- Purpose: crews turn this grip a quarter turn to free a drone's equipment hatch, then lift the hatch by it. They may wear gloves.
- Datum: the hatch's outer face, z up along the grip's axis.
- Under the grip lies a rubber washer, 16 mm across with a 5.8 mm bore. Clamped, its top is at z = 2.4.
- A stud 5.95 mm in diameter rises through the washer to z = 9.5. Its 2 mm cross hole is at z = 6.5, for a spring pin 10 mm long. The pin must carry both turning and lifting.
- Air suction at 120 km/h pulls the hatch up with at most 27 N at each grip.
- It stands in the airstream, sun and dust.
- Two per aircraft, 400 a year.

Everything except the pin hole is round about one axis, so the knob is turned from 6061 aluminium bar, which also stands rough handling outdoors.

The head is 28 mm across and 7 mm thick, for gloved fingers. Its underside is 13 mm above the hatch, leaving room to hook fingertips beneath it and lift. A 4 mm round on the top edge is kind to the hand and the airflow.

The stem is 11 mm in diameter, so its foot bears fully on the 16 mm washer. A blind 6 mm bore, 7.6 mm deep, takes the stud and leaves 0.5 mm above its end; the foot can therefore squeeze the washer before the stud bottoms. The 2 mm cross hole runs through both 2.5 mm walls. The 10 mm pin stays inside the 11 mm stem and can't catch a glove.

CAD program (FreeCAD, mm):

```python
"""Knob."""

import FreeCAD as App
import Part
from FreeCAD import Vector

KNOB_HEAD, KNOB_STEM, KNOB_SHANK, KNOB_HEIGHT = 28, 11, 6, 20
KNOB_PIN_D = 2
KNOB_WASHER, KNOB_SQUEEZE, KNOB_RIM, KNOB_ROUND = 3, 0.6, 7, 4
KNOB_FOOT = KNOB_WASHER - KNOB_SQUEEZE
KNOB_STUD_TOP = 9.5
HEAD_PIN_Z = 6.5
KNOB_BORE = KNOB_STUD_TOP + 0.5 - KNOB_FOOT

stem, head, under = KNOB_STEM / 2, KNOB_HEAD / 2, KNOB_HEIGHT - KNOB_RIM
profile = Part.makePolygon([
    Vector(0, 0, KNOB_FOOT),
    Vector(stem, 0, KNOB_FOOT),
    Vector(stem, 0, under),
    Vector(head - 1, 0, under),
    Vector(head, 0, under + 1),
    Vector(head, 0, KNOB_HEIGHT),
    Vector(0, 0, KNOB_HEIGHT),
    Vector(0, 0, KNOB_FOOT),
])
knob = Part.Face(profile).revolve(Vector(0, 0, 0), Vector(0, 0, 1), 360)

top_edge = [e for e in knob.Edges
            if isinstance(e.Curve, Part.Circle) and abs(e.CenterOfMass.z - KNOB_HEIGHT) < 1e-4]
knob = knob.makeFillet(KNOB_ROUND, top_edge)

bore = Part.makeCylinder(KNOB_SHANK / 2, KNOB_BORE, Vector(0, 0, KNOB_FOOT))
knob = knob.cut(bore)

pin_length = KNOB_STEM + 1
pin = Part.makeCylinder(KNOB_PIN_D / 2, pin_length, Vector(-pin_length / 2, 0, HEAD_PIN_Z), Vector(1, 0, 0))
knob = knob.cut(pin)

result = knob
Part.show(result)
```
